Green lights mark the lower corners of a robot's body. This lens closes the opening at a left corner and spreads the light of six LEDs.

Datum: the vertical axis of the body's rounded corner (60 mm radius at the bottom edge) and the floor.
- The formed ABS skin is 3 mm thick. Its opening is open at the bottom, 44 mm up, and ends 64 mm up.
- On the end face the opening stops close to the corner's axis, with an edge that leans outward toward the top, from 0.7 mm inside the axis to 3 mm outside it, and a 6.5 mm radius in the upper corner. On the flank it stops 16 mm ahead of the axis.
- The lens must lie flush with the skin, with gaps of at most 0.5 mm, and hold without visible fixings.
- The LED board is flat and 48 mm wide, and its face is 43 mm from the corner's axis.
- A bumper lies just under the opening.
- 2,000 a year, indoors, with occasional knocks from stands.

The lens follows a curved corner, must diffuse light and must survive knocks. That suits polycarbonate, injection moulded in a green diffusing grade. The part is small, so its mould stays cheap at 2,000 a year.

Its outer face continues the skin's surface round the corner, about 80 mm long and 18 mm high. The gap is 0.2 mm at the top and at the end-face edge. In the opening the lens is 4.2 mm thick: the skin's 3 mm and a 1.2 mm layer behind it. That layer runs on as a lip, 6 mm above the opening and 1 to 3 mm past its flank end. The lip is bonded to the skin's back, so no fixing shows. A knock pushes the lens inward, away from the skin, and nothing behind backs it: the bond alone holds it, in tension and peel. So it needs a tough structural adhesive that suits both polycarbonate and ABS, and a knock test on a bonded lens.

Both ends of the lip lean 5 degrees, because the mould's halves shut on each other there. About 13 mm of air remains to the middle of the LED board and 7 mm to its sides, which helps blend the six points.

The model, in build123d:

```python
"""Left lens, as it stands in the robot: the origin is on the floor in the middle of the robot, the front is toward -y, and the corner's axis stands at x = -262, y = -355.9."""

import math
from functools import cache
from build123d import *

CUT, KEEP = Mode.SUBTRACT, Mode.INTERSECT
SIDES = (1, -1)
CORNERS = [(1, -1), (-1, -1), (1, 1), (-1, 1)]  # front right, front left, rear right, rear left
PLAN, SIDE, FRONT = Plane.XY, Plane.YZ, Plane.XZ


def sin(degrees):
    return math.sin(math.radians(degrees))


def cos(degrees):
    return math.cos(math.radians(degrees))


def tan(degrees):
    return math.tan(math.radians(degrees))


HALF_WIDTH, HALF_LENGTH, BOW_R, CORNER_R, WALL = 322, 472, 700, 60, 3
SKIRT_Z = 44
CREASE_Z = 126
BELT_Z = 139
SEAM_Y = 362
SKIN = ((0, SKIRT_Z), (2, CREASE_Z), (6, BELT_Z))  # inset, height
LENS_X, LENS_Y, LENS_Z = 262, 372, (46, 64)
LENS_LIP, LIP_Y, LIP_Z, LIP_LEAN = 1.2, 371, 70, 5  # behind the fascia


def prism(sketch, start, end, on=PLAN, mode=Mode.ADD, taper=0):
    extrude(on.offset(start) * sketch, abs(end - start), dir=on.z_dir * (1 if end > start else -1), taper=taper, mode=mode)


def outline(points, radius=0):
    if sum(a[0] * b[1] - a[1] * b[0] for a, b in zip(points, [*points[1:], points[0]])) < 0:
        points = points[::-1]
    with BuildSketch() as sketch:
        Polygon(*points, align=None)
        if radius:
            fillet(sketch.vertices(), radius)
    return sketch.sketch


def corner_centre(half_width=HALF_WIDTH, half_length=HALF_LENGTH):
    x = half_width - CORNER_R
    return x, half_length - BOW_R + math.sqrt((BOW_R - CORNER_R) ** 2 - x ** 2)


def footprint(inset, half_width=HALF_WIDTH, half_length=HALF_LENGTH):
    """The body in plan: straight sides, bowed ends, round corners."""
    (x, y), r = corner_centre(half_width, half_length), CORNER_R - inset
    angle = math.degrees(math.asin(x / (BOW_R - CORNER_R)))
    u, v = x + r * sin(angle), y + r * cos(angle)
    with BuildSketch() as sketch:
        with BuildLine():
            for s in SIDES:
                Line((s * (x + r), -y), (s * (x + r), y))
                ThreePointArc((u, s * v), (0, s * (half_length - inset)), (-u, s * v))
            for i, j in CORNERS:
                TangentArc((i * (x + r), j * y), (i * u, j * v), tangent=(0, j))
        make_face()
    return sketch.sketch


@cache
def hull(depth, rows=SKIN):
    """The body that lies this deep under the skin."""
    with BuildPart() as body:
        loft([(Pos(0, 0, z) * footprint(inset + depth)).face() for inset, z in rows], ruled=True)
    return body.part


def lens_notch(side, play=0):
    low, high = SKIRT_Z - 7, LENS_Z[1] - play
    return outline([(side * x, z) for x, z in ((LENS_X - 2 + play, low), (LENS_X + 3 + play, high), (335, high), (335, low))], 6.5)


@cache
def lens_wedge():
    """The body between the ends of the right lens. Both ends lean, because the halves of its mould shut on each other there."""
    low = LENS_Z[0]
    run = (LIP_Z - low) * tan(LIP_LEAN)
    with BuildPart() as body:
        prism(lens_notch(1, 0.2), SEAM_Y, 500, FRONT)
        prism(outline([(LENS_X + 8 - run, low), (340, low), (340, LIP_Z), (LENS_X + 8, LIP_Z)]), SEAM_Y, 500, FRONT)
        prism(outline([(-500, low), (run - LIP_Y, low), (-LIP_Y, LIP_Z), (-500, LIP_Z)]), 200, 400, SIDE, KEEP)
    return body.part


@cache
def make_lens(side=1):
    """A light guide that fills the notch in a corner, with a lip that is bonded behind the fascia. It is gated under its foot, 3 mm above the bumper."""
    with BuildPart() as piece:
        add(hull(0))
        prism(lens_notch(1, 0.2), LENS_Y, 500, FRONT, KEEP)
        prism(outline([(-LENS_Y - 0.1, LENS_Z[0] - 1), (-LENS_Y - 0.6, LIP_Z + 1), (0, LIP_Z + 1), (0, LENS_Z[0] - 1)]), 200, 400, SIDE, CUT)
        add(hull(WALL))
        add(lens_wedge(), mode=KEEP)
        add(hull(WALL + LENS_LIP), mode=CUT)
        if side < 0:
            mirror(about=SIDE, mode=Mode.REPLACE)
    return piece.part


result = make_lens(-1)
```
